- Carries a 210 kg palletizing arm on a concrete floor with M20 anchors. Datum: turning axis at x = y = 0, floor z = 0, rear +x.
- Reducer: seat z = 88; flange Ø424; spigot Ø360, 54 down; 16 M12 on Ø392, first at 11.25°.
- Turret above: skirt Ø452 down to z = 124; underside at z = 137 outside it.
- Turret's stop lever: hangs at radius 232 to 258, down to z = 104. It must run free round the axis, but be pushed aside at 192°.
- Turret's zero block: when the turning axis, A1, is at 0, an 8 mm pin goes down through it into the base at x = 224, y = -124, z = 100.
- Socket plate: 236 × 90, centred at x = 378, z = 57; six M5 at y 0 and ±110, z ±38 from centre.
- Sixteen lines run from there to the axis at z = 20, 142 wide; clamp at x = 194, two M4 at y = ±76.
- Battery hatch on top: 80 × 92, centred x 335, y 58.
- Bottom cover: 3 mm sheet on foam, seat z = 12; ten M5, six on Ø428 every 48° from 60° to 300°, four at x = 240, y = ±98 and x = 344, y = ±111.
- Loads: 13 kN down, 20 kN m tilting, 8 kN m turning.
- Hosed daily. 300 a year.

The base joins a round reducer seat, a cable duct and a socket box, and it must be stiff. One ductile iron sand casting does this; at 300 a year its pattern costs less than welding and stress-relieving each base.

The foot is 690 mm across, with eight anchors on Ø676. Tilting puts 20,000 × 0.335 / 0.457 = 15 kN on the worst one. Soles 4 mm high under the anchors keep the rest of the foot off an uneven floor.

Nine pockets, cored from below, hollow the cone and leave ribs between them. The lines pass under the reducer in a duct 168 mm wide with its roof at z = 31.

The stop lever runs in a track milled at z = 100, 4 mm below its tip. The track reaches out to radius 270, and a lug 28 mm wide is left standing in it at 192° to push the lever aside. Three 10 mm drains empty the well round the reducer after hosing.

CAD program (FreeCAD, mm):

```python
"""Base."""

import math
import FreeCAD as App
import Part
from FreeCAD import Vector

DRAFT, LEAD = 1, 1                      # draft of castings in degrees, lead-in chamfer of seats
PITCH = {3: 0.5, 4: 0.7, 5: 0.8, 6: 1, 8: 1.25, 10: 1.5, 12: 1.75, 16: 2, 20: 2.5}
CLEAR = {3: 3.4, 4: 4.5, 5: 5.5, 6: 6.6, 8: 9, 10: 11, 12: 13.5, 16: 17.5, 20: 22}
ZERO_PINS = (12, 8, 6)                  # reamed holes that a pin or a two-pin gauge lines up at a joint's zero: A2, A1, the others

WAIST_FLANGE = (424, 20)                # diameter, height
WAIST_SPIGOT = (360, 54)                # diameter, length
WAIST_CASE_SCREWS = (16, 12, 392)       # count, size, pitch circle
FOOT, FOOT_CORNER, FOOT_TOP, SOLE = 345, 180, 30, 4     # half width, half length of a flat, top, underside
CONE = [(340, FOOT_TOP), (335.5, FOOT_TOP + 4), (334, 48, 4), (320, 50, 4), (282, 130, 10)]
BASE_TOP, WELL, WAIST_SEAT = 130, 232, 88
BOX_X, BOX_Y, BOX_TOP, BOX_WALL = 378, 130, 106, 12     # connector box at the rear
ANCHOR_PCD, ANCHOR_ANGLES = 676, [q + a for q in range(45, 360, 90) for a in (-8, 8)]
RIB_ANGLES = (-72, 72)
WELL_DRAINS = (10, (50, 94, 124))       # diameter, angles
DRAIN_PAD = (304, 24, 76, 102)          # flat boss on the cone round each: radius of its face, width, z from, z to
BASE_POCKETS = [(25, 24), *((a, 32) for a in range(53, 300, 37)), (311, 24)]     # from, through
COVER_SEAT, DUCT = 12, (168, 31)        # bottom cover's seat; width and roof of the cable duct
WINDOW = (200, 28, 86)                  # behind the connector plate: width, sill, top
HATCH, HATCH_RIM = (92, 80), 11         # over the back-up cells, on top of the box
LEDGE, TRACK, TRACK_LUG = 100, 270, 28  # the track's milled floor, its outer radius, the lug's width
LIMITERS = (15, 502)                    # M12 holes in the floor for blocks that cut the range: their spacing in degrees, pitch circle
LEVER_PIVOT = (12, 232, 225)            # angle about A1, radius of its seat, z
ZERO_PAD = (212, -144, -104, 175)       # on the turret's tail, for the A1 zero block: x of its face, y from, y to, top
SEAT_SKIN = 2
TRUNK_CLAMP = 194

UP = Vector(0, 0, 1)
XY = App.Placement()
XZ = App.Placement(Vector(0, 0, 0), App.Rotation(Vector(1, 0, 0), 90))


def sin(a):
    return math.sin(math.radians(a))


def cos(a):
    return math.cos(math.radians(a))


def tan(a):
    return math.tan(math.radians(a))


def shift(x, y=0, z=0):
    return App.Placement(Vector(x, y, z), App.Rotation())


def turn(a):
    return App.Placement(Vector(0, 0, 0), App.Rotation(UP, a))


def facing(way, x=0, y=0, z=0, x_dir=None):
    """A plane through a point that looks along an axis: "+X", "-Y" and so on."""
    z_dir = Vector(*[(1 if way[0] == "+" else -1) * (way[1] == a) for a in "XYZ"])
    x_dir = Vector(*(x_dir or ((0, 1, 0) if way[1] == "X" else (1, 0, 0))))
    return App.Placement(Vector(x, y, z), App.Rotation(x_dir, z_dir.cross(x_dir), z_dir, "ZXY"))


def polar(plane, pcd, angles):
    return [plane * turn(a) * shift(pcd / 2) for a in angles]


def ring(plane, count, pcd):
    return polar(plane, pcd, [360 * (k + 0.5) / count for k in range(count)])


def spots(plane, points):
    return [plane * shift(*p) for p in points]


def corners(plane, a, b):
    return spots(plane, [(i * a / 2, j * b / 2) for i in (-1, 1) for j in (-1, 1)])


def lifted(places, by):
    return [p * shift(0, 0, by) for p in places]


def on_rim(plane, radius, angle, z=0):
    """A place on a cylinder about the plane's normal, looking outward."""
    return plane * turn(angle) * facing("+X", radius, 0, z)


WAIST_PLANE = facing("+Z", z=WAIST_SEAT)


def profile(points, plane=XY):
    """A wire through (u, v) corners; a third number rounds that corner."""
    bends = []
    for k, (u, v, *radius) in enumerate(points):
        corner = Vector(u, v, 0)
        if not radius:
            bends.append([corner])
            continue
        r = radius[0]
        before, after = points[k - 1], points[(k + 1) % len(points)]
        back = (Vector(before[0], before[1], 0) - corner).normalize()
        on = (Vector(after[0], after[1], 0) - corner).normalize()
        half = back.getAngle(on) / 2
        reach = r / math.tan(half)
        middle = (back + on).normalize() * (r / math.sin(half) - r)
        bends.append([corner + back * reach, corner + middle, corner + on * reach])
    edges = []
    for k, bend in enumerate(bends):
        if len(bend) == 3:
            edges.append(Part.Arc(*bend).toShape())
        edges.append(Part.LineSegment(bend[-1], bends[(k + 1) % len(bends)][0]).toShape())
    return Part.Wire(edges).transformed(plane.toMatrix())


def contour(circles, z=0, inset=0):
    """A wire of arcs of (u, v, radius) and their tangents, anticlockwise."""
    circles = [(Vector(u, v, 0), r - inset) for u, v, r in circles]
    pairs = list(zip(circles, circles[1:] + circles[:1]))
    normals = [math.degrees(math.atan2((b - a).y, (b - a).x) - math.acos((ra - rb) / (b - a).Length)) for (a, ra), (b, rb) in pairs]
    edges = []
    for k, ((a, ra), (b, rb)) in enumerate(pairs):
        start, end = normals[k - 1], normals[k]
        sweep = (end - start) % 360
        edges.append(Part.Arc(*(a + Vector(cos(t), sin(t), 0) * ra for t in (start, start + sweep / 2, start + sweep))).toShape())
        edges.append(Part.LineSegment(a + Vector(cos(end), sin(end), 0) * ra, b + Vector(cos(end), sin(end), 0) * rb).toShape())
    return Part.Wire(edges).transformed(shift(0, 0, z).toMatrix())


def oblong(a, b, r, plane=XY):
    return profile([(-a / 2, -b / 2, r), (a / 2, -b / 2, r), (a / 2, b / 2, r), (-a / 2, b / 2, r)], plane)


def drafted(a, b, r, plane, height, taper):
    """An oblong block that narrows along the plane's normal."""
    inset = height * tan(taper)
    return Part.makeLoft([oblong(a, b, r, plane),
                          oblong(a - 2 * inset, b - 2 * inset, r - inset, plane * shift(0, 0, height))], True, True)


def opening(cover, rim, plane=XY):
    """The window under an oblong cover."""
    return oblong(cover[0] - 2 * rim, cover[1] - 2 * rim, 4, plane)


def turned(points, plane=XY):
    """The solid that a profile of (radius, z) sweeps about the plane's normal."""
    solid = Part.Face(profile(points, XZ)).revolve(Vector(0, 0, 0), UP, 360)
    return solid.transformed(plane.toMatrix())


def block(x0, x1, y0, y1, z0, z1):
    return Part.makeBox(x1 - x0, y1 - y0, z1 - z0, Vector(x0, y0, z0))


def hole_shapes(places, d, depth, kind="drill"):
    """What the drill, and the tap after it, leave; each place has its z pointing out of the work."""
    r, mouth = d / 2, [(d / 2, 0)]
    if kind == "tap":
        r = (d - PITCH[d]) / 2
        mouth += [(d / 2, -depth), (r, -depth)]
        depth += 3 * PITCH[d]
    shape = turned([(0, 0), *mouth, (r, -depth), (0, -depth - 0.6 * r)])
    return [shape.transformed(p.toMatrix()) for p in places]


def seat_shape(plane, steps):
    """A stepped bore below a plane: (diameter, depth, lead-in) for each step."""
    points, top = [(0, 0)], 0
    for d, depth, lead in steps:
        points += [(d / 2 + lead, -top), (d / 2, -top - lead)] if lead else [(d / 2, -top)]
        points.append((d / 2, -depth))
        top = depth
    return turned([*points, (0, -top)], plane)


def eased(d):
    """The seat for a reducer's h7 spigot, in the middle of H7."""
    return d + (0.03 if d > 250 else 0.02)


def counterbores(places, d, depth):
    return [(p, [(d, depth, 0)]) for p in places]


def level(shape, z):
    """The edges round the top of a shape."""
    return [e for e in shape.Edges if abs(e.CenterOfMass.z - z) < 1e-3]


REAR_PLANE, REAR_STOCK = facing("+X", BOX_X, 0, (WINDOW[1] + WINDOW[2]) / 2), 4.5      # milled flat for the gasket
BOTTOM_COVER = [(0, 0, 226), (BOX_X - 28, -100, 22), (BOX_X - 28, 100, 22)]
BASE_ROOMS = [(180, DUCT[0], 10, 240, DUCT[1]), (90, WINDOW[0] + 6, 12, BOX_X - BOX_WALL - 50, BOX_TOP - BOX_WALL - 4), (76, DUCT[0] + 6, 12, 252, 68)]
BOTTOM_SCREWS = [*polar(facing("-Z", z=COVER_SEAT), 428, range(60, 301, 48)), *spots(facing("-Z", z=COVER_SEAT), [(x, way * y) for x, y in ((240, 98), (BOX_X - 34, 111)) for way in (-1, 1)])]
REAR_SCREWS = spots(REAR_PLANE, [(u, v) for u in (-110, 0, 110) for v in (-38, 38)])
EARTH_PLACE = facing("+Z", BOX_X - 30, BOX_Y - 16, BOX_TOP)
HATCH_PLANE = facing("+Z", 335, 58, BOX_TOP + 2, (0, 1, 0))
HATCH_SCREWS = corners(HATCH_PLANE, HATCH[0] - 12, HATCH[1] - 12)
ZERO_PIN = facing("+Z", ZERO_PAD[0] + 12, sum(ZERO_PAD[1:3]) / 2, LEDGE)      # under the zero block when A1 is at 0; its pin is relieved radially, and sets only the angle
CLAMP_SEAT, CLAMP_SCREWS = facing("-Z", TRUNK_CLAMP, 0, DUCT[1]), [(0, -76), (0, 76)]
ANCHORS = polar(facing("+Z", z=FOOT_TOP - 2), ANCHOR_PCD, ANCHOR_ANGLES)
FOOT_PINS = (corners(facing("+Z", z=FOOT_TOP), 2 * FOOT - 32, 2 * FOOT_CORNER - 32), 9, FOOT_TOP)     # for pins that locate the base on the floor
BASE_SEAT = (facing("+Z", z=WAIST_SEAT + 3), [(WAIST_FLANGE[0] + 8, 3, 0), (eased(WAIST_SPIGOT[0]), WAIST_SPIGOT[1] + 5, LEAD)])
ANCHOR_SEATS = counterbores(lifted(ANCHORS, 40), 42, 40)
BASE_HOLES = [(ring(WAIST_PLANE, WAIST_CASE_SCREWS[0], WAIST_CASE_SCREWS[2]), 12, 29, "tap"),
              (ANCHORS, CLEAR[20], FOOT_TOP),      # eight M20 floor anchors
              (BOTTOM_SCREWS, 5, 12, "tap"), (REAR_SCREWS, 5, 11, "tap"), ([EARTH_PLACE], 8, 14, "tap"),
              ([ZERO_PIN], ZERO_PINS[1], 12, "ream"), (spots(CLAMP_SEAT, CLAMP_SCREWS), 4, 12, "tap"), (HATCH_SCREWS, 4, 9, "tap"),
              (polar(facing("+Z", z=LEDGE), LIMITERS[1], [LEVER_PIVOT[0] + 180 + a for a in range(LIMITERS[0], 360, LIMITERS[0])]), 12, 18, "tap"),
              ([on_rim(WAIST_PLANE, DRAIN_PAD[0], a, 4) for a in WELL_DRAINS[1]], WELL_DRAINS[0], 89)]


def octagon(z, inset=0):
    """The foot's outline."""
    x, y = FOOT - inset, FOOT_CORNER - inset * tan(22.5)
    points = [(x * cos(a) - v * sin(a), x * sin(a) + v * cos(a), 20 - inset) for a in range(0, 360, 90) for v in (-y, y)]
    return profile(points, shift(0, 0, z))


def base_body():
    """Octagonal foot, cone, ribs, drain bosses and connector box."""
    foot = Part.makeLoft([octagon(SOLE), octagon(FOOT_TOP, (FOOT_TOP - SOLE) * tan(2 * DRAFT))], True, True)
    foot = foot.makeFillet(4, level(foot, FOOT_TOP))
    parts = [turned([(0, FOOT_TOP), *CONE, (0, BASE_TOP)])]
    box = drafted(200, 2 * BOX_Y, 8, facing("+Z", BOX_X + REAR_STOCK - 100, 0, SOLE), BOX_TOP - SOLE, DRAFT)
    parts.append(box.makeFillet(5, level(box, BOX_TOP)))
    parts.append(drafted(*HATCH, 6, HATCH_PLANE, -3, 3))
    for a in RIB_ANGLES:
        parts.append(Part.makeLoft([oblong(60, 30, 8, turn(a) * shift(318, 0, FOOT_TOP)),
                                    oblong(40, 22, 8, turn(a) * shift(274, 0, BASE_TOP - 3))], True, False))
    reach, width, low, high = DRAIN_PAD
    for a in WELL_DRAINS[1]:
        parts.append(drafted(width, width, 4, turn(a) * shift(reach - width / 2, 0, low), high - low, DRAFT))
    for a in range(45, 360, 90):    # soles under the anchors
        parts.append(Part.Face(oblong(46, 150, 12, turn(a) * shift(ANCHOR_PCD / 2 + 2))).extrude(UP * SOLE))
    parts.append(block(-FOOT - 1, -FOOT + 6, -32, 32, SOLE, FOOT_TOP - 6))      # datum pad
    return foot.multiFuse(parts).removeSplitter()


def base_rooms():
    """What is hollow in the base from below: the cover's recess, the duct, the box and pockets between ribs."""
    pocket = [(240, 0), (292, 0), (286, 44, 8), (274, 68, 8), (242, 68, 8)]
    roof = WAIST_SEAT - WAIST_SPIGOT[1] + 2
    rooms = [Part.makeLoft([contour(BOTTOM_COVER, -1), contour(BOTTOM_COVER, COVER_SEAT, (COVER_SEAT + 1) * tan(3))], True, True),
             turned([(0, 0), (WAIST_SPIGOT[0] / 2 + 6, 0), (WAIST_SPIGOT[0] / 2 + 4, roof), (0, roof)])]
    for a, b, r, x, height in BASE_ROOMS:
        rooms.append(drafted(a, b, r, facing("+Z", x), height, 2))
    rooms.append(Part.Face(oblong(WINDOW[0], WINDOW[2] - WINDOW[1], 10, REAR_PLANE * shift(0, 0, -30))).extrude(Vector(40, 0, 0)))
    rooms.append(Part.Face(opening(HATCH, HATCH_RIM, HATCH_PLANE * shift(0, 0, -24))).extrude(UP * 36))
    for start, angle in BASE_POCKETS:
        rooms.append(Part.Face(profile(pocket, turn(start) * XZ)).revolve(Vector(0, 0, 0), UP, angle))
    return rooms


def stop_track(z, inset=0):
    """The outline in which the A1 stop lever runs, with the gap that its lug leaves."""
    radius, side, r = TRACK - inset, TRACK_LUG / 2 + inset, 12 - inset
    centre = Vector(math.sqrt((radius - r) ** 2 - (side + r) ** 2), side + r, 0)
    outward = centre * (1 / (radius - r))
    left = [Vector(WELL - 30, side, 0), Vector(centre.x, side, 0),
            centre + (outward + Vector(0, -1, 0)).normalize() * r, outward * radius]
    right = [Vector(p.x, -p.y, 0) for p in left]
    edges = [Part.LineSegment(left[0], left[1]),
             Part.Arc(left[1], left[2], left[3]),
             Part.Arc(left[3], Vector(-radius, 0, 0), right[3]),
             Part.Arc(right[3], right[2], right[1]),
             Part.LineSegment(right[1], right[0]),
             Part.LineSegment(right[0], left[0])]
    plane = turn(LEVER_PIVOT[0] + 180) * shift(0, 0, z)
    return Part.Wire([e.toShape() for e in edges]).transformed(plane.toMatrix())


def base_well():
    well = turned([(0, WAIST_SEAT + 3), (WELL - 2, WAIST_SEAT + 3, 4), (WELL, BASE_TOP + 1), (0, BASE_TOP + 1)])
    low, height = LEDGE + SEAT_SKIN, BASE_TOP - LEDGE
    track = Part.makeLoft([stop_track(low), stop_track(low + height, -height * tan(2 * DRAFT))], True, True)
    return [well, track]


base = base_body()
for room in base_rooms() + base_well():
    base = base.cut(room)
base = base.cut(Part.Face(stop_track(LEDGE, 2)).extrude(UP * SEAT_SKIN))
base = base.cut(block(BOX_X, BOX_X + 20, -BOX_Y - 20, BOX_Y + 20, -10, BASE_TOP + 10))
base = base.removeSplitter()
for seat in [BASE_SEAT, *ANCHOR_SEATS]:
    base = base.cut(seat_shape(*seat))
for holes in [*BASE_HOLES, FOOT_PINS]:
    base = base.cut(hole_shapes(*holes))

result = base.removeSplitter()
Part.show(result)
```
